This is the moving plate of a delta robot: six rods carry it, and it carries the tool's motor and gear.

Datum: ball plane and tool axis, z up, x toward one arm.

- Ball studs, three pairs 120° apart: balls at x 60, y ±50; seats 21 mm behind the balls; M8 threads 14 mm long, tightened to 10 N m; 420 N along each rod.
- Motor, above: 40 mm square, face at z 7, 30 mm pilot, two M4 screws on 46 mm, at -15° and 165° from x. It is turned with the cover, whose cable gland points to -60°, between two rod pairs.
- Earth lug, beside the motor at z 7: M3 screw at x -7.1, y 24.2.
- Gear ring: 50 mm, z -8.5 to -2.5, concentric with the motor within 0.015.
- Gear housing, below, face at z -7: 54.8 mm rim 1 mm high, with an O-ring on it that needs a 1.15 mm gap; M4 screws at radius 33, toward the arms.
- Cover, rim at z 7: bore 72 mm for 7 mm, 70.4 mm from 9 to 15 mm; M3 radial screws at z 11.5, 25° from each arm; 66 × 2 O-ring.
- IP54; low mass; 150 a year.

Stud seats 21 mm behind balls 100 mm apart make the arms 58 mm wide. I make them 14 mm thick, which leaves 3 mm of metal above and below each M8 thread; for those threads I take 7075. With 840 N on one arm, 24 mm outside the collar, the bending stress is about 840 × 24 / 1,895 = 11 MPa. Fillets of 40 mm join the arms.

The motor stands on a 6 mm web. Its 30 mm pilot bore and the gear ring's 50 mm seat are both H6 and bored from below in one set-up, so they share an axis. A relief behind the seat lets the taps for the screws in the web run out. The 55 mm recess leaves the housing's rim free, because the gear ring centres the housing.

A 14.5 mm collar takes the cover. It steps from 71.8 to 70.2 mm, so the cover's screw holes do not scrape the O-ring. Its screw holes are blind, so no water gets past the ring; the price is only about 1 mm of wall behind them.

The part in FreeCAD (millimetres):

```python
"""Platform."""

import math
import FreeCAD as App
import Part
from FreeCAD import Vector

PLATFORM_R = 60
PITCH = {3: 0.5, 4: 0.7, 5: 0.8, 6: 1, 8: 1.25, 12: 1.75}
TAP_DRILL = {3: 2.5, 4: 3.3, 5: 4.2, 6: 5, 8: 6.8, 12: 10.2}
POINT = math.tan(math.radians(20)) / 2  # length of a 140 degree drill point, in diameters
LEAD_IN, SHORT_LEAD_IN = 0.5, 0.3
ELBOW_W = 58
STUD_THREAD = 14
PLATFORM_T, PLATFORM_FILLET, PLATFORM_ROUND = 14, 40, 6
PLATFORM_TIP = PLATFORM_R + PLATFORM_T / 2
TOOL_SERVO_Z, WEB_T = PLATFORM_T / 2, 6  # the motor stands on a web of the platform
TOOL_SERVO_PILOT = 30
TOOL_SERVO_PCD = 46
TOOL_TURN = -60  # motor and cover are turned so that the gland stands between two rod pairs, where no rod swings
TOOL_EARTH_AT = (-24.5, 6)
SPLINE_D = 50
NOSE_SCREW_R = 33
NOSE_RIM, NOSE_RECESS_D = (54.8, 1), 55  # the nose's rim stands free in the platform's recess: the circular spline is the pilot of both
NOSE_SEAL_GAP = 1.15
SEAT_RELIEF = (54, 3)  # behind the platform's seat for the circular spline, where the taps run out
CAP_SCREW_Z, CAP_SCREW_ANGLE = 4.5, 25
CAP_SCREW_DEPTH = 4.4
COLLAR_D, COLLAR_SEAL_D, COLLAR_BORE, COLLAR_STEP, COLLAR_H = 71.8, 70.2, 58, 7, 14.5  # the cover's spigot is stepped, so that its screw holes clear the O-ring
O_RING, O_RING_Z, O_RING_GROOVE = (67, 2), 11, 3  # a 66 x 2 ring, stretched, greased and squeezed by 0.3
UP, DOWN = Vector(0, 0, 1), Vector(0, 0, -1)


def sin(angle):
    return math.sin(math.radians(angle))


def cos(angle):
    return math.cos(math.radians(angle))


def turned(angle, x, y=0):
    return (x * cos(angle) - y * sin(angle), x * sin(angle) + y * cos(angle))


def ring_of(count, diameter, start=0):
    return [turned(start + 360 * k / count, diameter / 2) for k in range(count)]


def lathe(*points):
    """Solid of a half section in (radius, z), revolved about Z."""
    corners = [Vector(r, 0, z) for r, z in points]
    section = Part.Face(Part.makePolygon(corners + corners[:1]))
    return section.revolve(Vector(0, 0, 0), UP, 360)


def placed(hole, at, out):
    """Hole with its mouth at a point, open towards out."""
    return hole.transformed(App.Placement(at, App.Rotation(UP, out)).toMatrix())


def tapped(d, depth):
    """Blind tapped hole along -Z, drilled two pitches deeper."""
    core, floor = TAP_DRILL[d], depth + 2 * PITCH[d]
    return lathe((0, 0), (d / 2, 0), (d / 2, -depth), (core / 2, -depth), (core / 2, -floor), (0, -floor - POINT * core))


def bored(d, depth, lead=LEAD_IN):
    """Flat-bottomed seat along -Z, with its lead-in."""
    return lathe((0, 0), (d / 2 + lead, 0), (d / 2, -lead), (d / 2, -depth), (0, -depth))


def platform_outline(z):
    side = ELBOW_W / 2
    start = (side + PLATFORM_FILLET) / math.tan(math.radians(60))  # where the fillet meets the arm's side
    middle = (side + PLATFORM_FILLET) / sin(60) - PLATFORM_FILLET
    edges = []
    for angle in (0, 120, 240):
        a, b, c, d = [Vector(*turned(angle, x, y), z) for x, y in
                      ((start, -side), (PLATFORM_TIP, -side), (PLATFORM_TIP, side), (start, side))]
        edges += [Part.LineSegment(p, q).toShape() for p, q in ((a, b), (b, c), (c, d))]
        edges.append(Part.Arc(d, Vector(*turned(angle + 60, middle), z), Vector(*turned(angle + 120, start, -side), z)).toShape())
    return Part.Face(Part.Wire(edges))


NOSE_SCREWS, TOOL_SERVO_SCREWS = ring_of(3, 2 * NOSE_SCREW_R), ring_of(2, TOOL_SERVO_PCD, 45)

top, recess = PLATFORM_T / 2, NOSE_RIM[1] + NOSE_SEAL_GAP
foot, land, root = COLLAR_D / 2, COLLAR_SEAL_D / 2, O_RING[0] / 2
low, high = O_RING_Z - O_RING_GROOVE / 2, O_RING_Z + O_RING_GROOVE / 2

platform = platform_outline(-top).extrude(Vector(0, 0, PLATFORM_T))
platform = platform.makeFillet(PLATFORM_ROUND, [e for e in platform.Edges if abs(e.Length - ELBOW_W) < 0.01])
collar = lathe((0, 0), (foot, 0), (foot, COLLAR_STEP), (land, COLLAR_STEP), (land, low), (root, low), (root, high), (land, high),
               (land, COLLAR_H - LEAD_IN), (land - LEAD_IN, COLLAR_H), (0, COLLAR_H))
platform = platform.fuse(collar.translated(Vector(0, 0, top))).removeSplitter()

holes = [placed(bored(COLLAR_BORE, top + COLLAR_H - TOOL_SERVO_Z), Vector(0, 0, top + COLLAR_H), UP)]
for k in range(3):  # blind, so that none passes the O-ring by
    angle = CAP_SCREW_ANGLE + 120 * k
    holes.append(placed(tapped(3, CAP_SCREW_DEPTH), Vector(*turned(angle, foot), top + CAP_SCREW_Z), Vector(*turned(angle, 1), 0)))
holes.append(placed(bored(NOSE_RECESS_D, recess), Vector(0, 0, -top), DOWN))
holes.append(placed(bored(SPLINE_D, PLATFORM_T - WEB_T - recess, SHORT_LEAD_IN), Vector(0, 0, recess - top), DOWN))  # H6, in one set-up with the motor's bore
holes.append(Part.makeCylinder(SEAT_RELIEF[0] / 2, SEAT_RELIEF[1], Vector(0, 0, TOOL_SERVO_Z - WEB_T - SEAT_RELIEF[1])))
holes.append(placed(bored(TOOL_SERVO_PILOT, WEB_T), Vector(0, 0, TOOL_SERVO_Z), UP))  # H6
for x, y in TOOL_SERVO_SCREWS:
    holes.append(Part.makeCylinder(4 / 2, WEB_T, Vector(*turned(TOOL_TURN, x, y), TOOL_SERVO_Z - WEB_T)))
holes.append(Part.makeCylinder(3 / 2, WEB_T, Vector(*turned(TOOL_TURN, *TOOL_EARTH_AT), TOOL_SERVO_Z - WEB_T)))
for x, y in NOSE_SCREWS:
    holes.append(placed(tapped(4, 9.5), Vector(x, y, -top), DOWN))
for angle in (0, 120, 240):
    for side in (-1, 1):
        holes.append(placed(tapped(8, STUD_THREAD + 2), Vector(*turned(angle, PLATFORM_R, side * ELBOW_W / 2), 0), Vector(*turned(angle, 0, side), 0)))

for hole in holes:
    platform = platform.cut(hole)

result = platform.removeSplitter()
Part.show(result)
```
